This is the middle of a sealed (IP67) servo's case. It carries the motor, gear bearings and boards, and sheds 4 W. We need 10,000 a year, in turquoise that can't chip. Heights are from its lower joint; the upper joint is at 19 mm. Places are from mid-length, and the frame opening is 42 × 20.5 mm.

The motor (16 mm across) stands at +9.35, its face at 13.6 and its 3.2 mm pinion reaching 17.1. A 15 mm wheel at +0.8 meshes with it from 16.05 to 17.05. Above it, at +9.35 like the motor, turns a gear with a 7 mm hollow underneath, whose 3.33 × 2 mm bush must face up at 19.7. A 3.83 × 2 mm pin bush sits at +0.8, facing up at 16. A 13 × 4 mm bearing at −9.75, top at 15.8, takes 375 N. Four M2 screws at 35 × 15 mm pass through. Two M1.6 screws hold the motor, 5.3 mm to either side of its axis. Two more hold each board, 5 mm to either side of the centre line: the control board's at +0.2, with its top 3.4 mm below the lower joint, and the angle sensor board's at −4.2, with its top at 7. The lead leaves at the bearing's end, in a rubber grommet that needs a notch 6.4 mm wide and 3.1 mm high from the lower joint. Both covers locate on round-ended joints of about 9.25 mm radius, centred at ±9.75.

The colour has to be in the surface, so I mill the case from 6061-T6 bar and anodise it; a die casting wouldn't take the colour. A deck 2.2 mm thick splits it into a motor side and a gear side.

The upper gear's bush belongs on the motor's axis, above the pinion. A 6.4 mm bridge therefore stands on the deck, hollowed to 4.2 mm for the pinion, and the gear's 7 mm hollow turns round it with 0.3 mm to spare. A 7.7 mm radius window lets the wheel through to the pinion.

The motor's bore is 16.04 mm, close enough for paste to carry its heat, and leaves 1.98 mm of side wall. Six grooves 0.4 mm deep add 4.8 mm of surface to 19 mm of height and leave 1.58 mm. They are cut after anodising and stay bright. They are trim: air hardly moves in slots this small and bare metal radiates little, so in still air they add no cooling. A rebate above and a 0.7 mm spigot below locate the covers, inside the screws so that the seals can be too.

CAD program (CadQuery, mm):

```python
"""Middle case. z = 0 is the underside of the whole servo, 6.5 mm below the lower joint."""

import cadquery as cq
from math import copysign, radians, sqrt, tan

LENGTH, WIDTH = 40, 20
CORNER_CUT, CORNER_R = 2, 4  # chamfered at the motor end, round at the lead end
LOWER_JOINT = 6.5
UPPER_JOINT = 25.5
GROOVES, GROOVE_PITCH, GROOVE_W, GROOVE_DEPTH, GROOVE_CORNER_R = 6, 2.6, 1, 0.4, 1.5
GROOVE_Z = [(LOWER_JOINT + UPPER_JOINT - GROOVE_W) / 2 + (k - (GROOVES - 1) / 2) * GROOVE_PITCH for k in range(GROOVES)]
SCREW_X = 35
SCREW_Y = 15
SCREW_HOLE = 2.2
SCREWS = [(a * SCREW_X / 2, b * SCREW_Y / 2) for a in (-1, 1) for b in (-1, 1)]
LEAD_IN = 0.3
LEAD_IN_ANGLE = 30
FLARE = LEAD_IN * tan(radians(LEAD_IN_ANGLE))
STAGES = {1: (0.3, 8, 49, 1), 2: (0.3, 13, 44, 1.3), 3: (0.3, 10, 47, 2.6), 4: (0.5, 10, 32, 4.4)}
SHIFTS = {1: (0.55, -0.55), 2: (0.6, -0.6), 3: (0.5, -0.5), 4: (0.45, -0.35)}  # pinion, wheel
CENTRES = {k: m * ((a + b) / 2 + sum(SHIFTS[k])) for k, (m, a, b, _) in STAGES.items()}
OUTPUT_X = -9.75
CENTRE_X = OUTPUT_X + CENTRES[4]
MOTOR_X = CENTRE_X + CENTRES[1]
PIN_D = 2.5
PIN_PRESS = 0.02
BUSH_PLAY = 0.015
ARBOR_D = 2
BUSH_PROUD = 0.2
BUSHES = {"deck": (PIN_D - PIN_PRESS, 3.8, 2), "cover": (PIN_D + BUSH_PLAY, 3.8, 3), "idler": (ARBOR_D, 3.3, 2)}  # bore, seat, length
DECK_UNDER, DECK_TOP, ROOM_R = 20.1, 22.3, 8
BRIDGE_D, BRIDGE_TOP, PINION_ROOM_D, WINDOW_R, WINDOW_H = 6.4, 26, 4.2, 7.7, 1.5
GEAR_ROOM_R = 8.45
BAY_R, BAY_END, BAY_CORNER_R, BAY_TOP, CHIP_ROOM_D, CHIP_ROOM_TOP = 8.1, -2, 3.3, 13.5, 12.2, 17.3
POST_D, POSTS = 3.4, [(0.2, -5), (0.2, 5)]
TONGUE_W, TONGUE_H, TONGUE_PLAY = 0.8, 0.7, 0.03  # at each joint a tongue enters a rebate and locates the case; its end squeezes the O-ring
TONGUE_R = GEAR_ROOM_R + TONGUE_W
REBATE_R, REBATE_DEPTH = TONGUE_R + TONGUE_PLAY, TONGUE_H + 0.1
SEAL_ROOM = 0.58
SEAL_GROOVE_W = 0.8
SEAL_GROOVE_DEPTH = TONGUE_H + SEAL_ROOM
SPIGOT_FACE = LOWER_JOINT - TONGUE_H
SMALL_D = 1.6
SMALL_HOLE = 1.8
SMALL_THREAD = 3.8
SMALL_DRILLED = 4.4
DECK_BUSHES = [("deck", CENTRE_X, DECK_TOP), ("idler", MOTOR_X, BRIDGE_TOP)]
LOWER_BEARING = (5, 13, 4)
LOWER_BEARING_Z = DECK_TOP - LOWER_BEARING[2]
BEARING_PRESS = 0.01
LOWER_SHOULDER_HOLE = 11.4
MOTOR_D = 16
MOTOR_L = 16.8
MOTOR_PLAY = 0.04
MOTOR_SCREWS, MOTOR_SCREW_SEAT, MOTOR_SCREW_SUNK = [(MOTOR_X, -5.3), (MOTOR_X, 5.3)], 3.6, 0.5
BOARD_GAP = 0.2
BOARD_TOP = DECK_UNDER - MOTOR_L - BOARD_GAP
SENSOR_SCREWS = [(-4.2, -5), (-4.2, 5)]
NOTCH_W = 6.4
NOTCH_H = 3.1


def level(z):
    return cq.Workplane("XY", origin=(0, 0, z))


def case_block(z, height, inset=0):
    """A slice of the case's outline, or of the same outline moved inward."""
    return (
        level(z)
        .rect(LENGTH - 2 * inset, WIDTH - 2 * inset)
        .extrude(height)
        .edges("|Z and >X")
        .chamfer(CORNER_CUT - (2 - sqrt(2)) * inset)
        .edges("|Z and <X")
        .fillet(CORNER_R - inset)
    )


def groove(z):
    """The room of a groove. Its floor runs round the chamfered corners in arcs."""
    core = case_block(z, GROOVE_W, GROOVE_DEPTH).edges("|Z").filter(lambda e: e.Center().x > 0).fillet(GROOVE_CORNER_R)
    return case_block(z, GROOVE_W).cut(core)


def oval(z, r, height):
    """A round-ended block, about the output axis and its twin at the motor end."""
    return level(z).slot2D(-2 * OUTPUT_X + 2 * r, 2 * r).extrude(height)


def bay():
    """The room beside the motor: round about the output axis, and square toward the motor."""
    return (
        level(0)
        .moveTo(OUTPUT_X, -BAY_R)
        .lineTo(BAY_END, -BAY_R)
        .lineTo(BAY_END, BAY_R)
        .lineTo(OUTPUT_X, BAY_R)
        .threePointArc((OUTPUT_X - BAY_R, 0), (OUTPUT_X, -BAY_R))
        .close()
        .extrude(BAY_TOP)
        .edges("|Z and >X")
        .fillet(BAY_CORNER_R)
    )


def turned(profile):
    """A round piece about the z axis, from its half section (radius, z)."""
    return cq.Workplane("XZ").polyline(profile).close().revolve(360, (0, 0), (0, 1))


def blind_hole(d, depth, core):
    """A tapped hole from z = 0 up: the thread, then the tap drill and its point."""
    thread, drilled = depth
    return turned([(0, 0), (d / 2, 0), (d / 2, thread), (core / 2, thread), (core / 2, drilled), (0, drilled + 0.18 * core)])


def seat(d, mouth, floor):
    """The room of a round seat and its lead-in, between two heights."""
    return turned([(0, mouth), (d / 2 + FLARE, mouth), (d / 2, mouth + copysign(LEAD_IN, floor - mouth)), (d / 2, floor), (0, floor)])


def bush_seat(kind):
    """Diameter and depth."""
    _, d, length = BUSHES[kind]
    return d, length - BUSH_PROUD


def rebate(z):
    """The room of a rebate, with its lead-in and its seal groove, under the joint face at z."""
    lip, ledge, floor = REBATE_R - SEAL_GROOVE_W, z - REBATE_DEPTH, z - SEAL_GROOVE_DEPTH
    points = [(0, z), (0, ledge), (lip, ledge), (lip, floor), (REBATE_R, floor), (REBATE_R, z - LEAD_IN), (REBATE_R + FLARE, z)]
    plane = cq.Plane(origin=(OUTPUT_X, 0, 0), xDir=(0, 1, 0), normal=(1, 0, 0))
    side = cq.Workplane(plane).polyline(points).close().extrude(-2 * OUTPUT_X)
    end = cq.Workplane(plane).polyline(points).close().revolve(180, (0, 0), (0, 1))
    half = side.union(end)
    return half.union(half.rotate((0, 0, 0), (0, 0, 1), 180))


case = case_block(LOWER_JOINT, UPPER_JOINT - LOWER_JOINT)
for z in GROOVE_Z:
    case = case.cut(groove(z))
case = case.cut(level(0).pushPoints(SCREWS).circle(SCREW_HOLE / 2).extrude(UPPER_JOINT))

# Gear side: the deck, the bridge over the motor pinion, and the seats
case = (
    case.cut(oval(DECK_TOP, ROOM_R, UPPER_JOINT - DECK_TOP))
    .cut(rebate(UPPER_JOINT))
    .union(level(DECK_TOP).center(MOTOR_X, 0).circle(BRIDGE_D / 2).extrude(BRIDGE_TOP - DECK_TOP))
    .cut(level(DECK_TOP).center(CENTRE_X, 0).circle(WINDOW_R).extrude(WINDOW_H))
)
for kind, x, z in DECK_BUSHES:
    d, depth = bush_seat(kind)
    case = case.cut(seat(d, z, z - depth).translate((x, 0, 0)))
case = (
    case.cut(seat(LOWER_BEARING[1] - BEARING_PRESS, DECK_TOP, LOWER_BEARING_Z).translate((OUTPUT_X, 0, 0)))
    .cut(level(0).center(OUTPUT_X, 0).circle(LOWER_SHOULDER_HOLE / 2).extrude(DECK_TOP))
    .cut(level(DECK_TOP).pushPoints(MOTOR_SCREWS).circle(SMALL_HOLE / 2).extrude(DECK_UNDER - DECK_TOP))
    .cut(level(DECK_TOP).pushPoints(MOTOR_SCREWS).circle(MOTOR_SCREW_SEAT / 2).extrude(-MOTOR_SCREW_SUNK))
)

# Motor side: the spigot, the board's posts, the motor's bore, the bay and the lead's notch
case = (
    case.union(oval(SPIGOT_FACE, TONGUE_R, TONGUE_H))
    .union(level(BOARD_TOP).pushPoints(POSTS).circle(POST_D / 2).extrude(LOWER_JOINT - BOARD_TOP))
    .cut(seat(MOTOR_D + MOTOR_PLAY, SPIGOT_FACE, DECK_UNDER).translate((MOTOR_X, 0, 0)))
    .cut(level(0).center(MOTOR_X, 0).circle(PINION_ROOM_D / 2).extrude(DECK_TOP + WINDOW_H))
    .cut(bay())
    .cut(level(0).center(OUTPUT_X, 0).circle(CHIP_ROOM_D / 2).extrude(CHIP_ROOM_TOP))
    .cut(level(0).center(-LENGTH / 2, 0).rect(LENGTH / 4, NOTCH_W).extrude(LOWER_JOINT + NOTCH_H))
)
tapped = blind_hole(SMALL_D, (SMALL_THREAD, SMALL_DRILLED), 1.25)
for x, y, z in [(x, y, BOARD_TOP) for x, y in POSTS] + [(x, y, BAY_TOP) for x, y in SENSOR_SCREWS]:
    case = case.cut(tapped.translate((x, y, z)))

result = case
```
